Two angled cable sockets and a tie post need a home at the back of a robot's elbow, over the opening where the wrist cables enter. The part that carries them also closes the opening against dust.

Datum is the opening's centre. The opening is 60 wide and 55 mm high with round corners, in a flat aluminium face that can be tapped round it. The forearm's roll axis passes 7 mm below the datum.

Sockets: bodies 26 and 20 mm across, on threaded stems M20 × 1.5 and M16 × 1.5. Each stem is 8 mm long, has a 1 mm deep flat toward its plug, and takes a 3 mm nut from inside. Plugs come from above, 30° toward the robot's right.

The post, an 8 mm hexagon with an M5 thread, holds the leads on the roll axis, so it stands just beside it. Loads are plug forces by hand. 400 a year.

The stems set the thickness: 8 mm long, less a 3 mm nut, leaves at most 5 mm. I take 4 mm S235, stiff enough for plugging by hand, laser-cut and painted. The laser cuts the flatted holes as easily as round ones, and the flats stop the sockets from turning.

The plate is 72 mm square with 12 mm corners, and four M4 screws on a 56 mm square clear the opening. The sockets stand 31 mm apart on a line tilted by 30°, with their flats turned the same way, so both mouths face the arriving plugs. Their bodies need 13 + 10 = 23 mm, which leaves 8 mm between them.

The post's 5.5 mm hole is 14 mm below the centre and 4 mm to the side. That puts the post 7 mm under the roll axis, with room for the leads on top of it.

The model, in OpenSCAD:

```openscad
// Elbow cover, drawn lying flat: the origin is the opening's centre in its face, X points to the robot's right, Y up and Z out to the back.

$fn = 96;

ELBOW_RISE = 100;
M4_CLEARANCE = 4.5;
M5_CLEARANCE = 5.5;
ELBOW_COVER_Z = 107;
ELBOW_COVER_SIZE = [72, 72];
ELBOW_COVER_RADIUS = 12;
ELBOW_COVER_GRIP = 4;
WRIST_SOCKETS = [[-14, 20], [17, 16]];  // x, m: the wrist's 200 V and its low voltages have a socket each
WRIST_SOCKET_LEAN = -30;
STEM_FLAT = 1;
STEM_PLAY = 0.3;
ELBOW_COVER_BOLTS = [for (x = [-28, 28], y = [-28, 28]) [x, y]];
POST_BOLT = [-4, ELBOW_RISE - ELBOW_COVER_Z - 7];

module rounded_rectangle(size, radius) {
    offset(r = radius)
        square([size.x - 2 * radius, size.y - 2 * radius], center = true);
}

// A socket's threaded stem, with the flat that clocks it.
module stem(m, play = 0) {
    difference() {
        circle(d = m + play);
        translate([-m / 2, (m + play) / 2 - STEM_FLAT])
            square([m, STEM_FLAT + 1]);
    }
}

linear_extrude(ELBOW_COVER_GRIP)
    difference() {
        rounded_rectangle(ELBOW_COVER_SIZE, ELBOW_COVER_RADIUS);

        for (p = ELBOW_COVER_BOLTS)
            translate(p)
                circle(d = M4_CLEARANCE);
        translate(POST_BOLT)
            circle(d = M5_CLEARANCE);

        rotate(WRIST_SOCKET_LEAN)
            for (s = WRIST_SOCKETS)
                translate([s[0], 0])
                    stem(s[1], STEM_PLAY);
    }
```
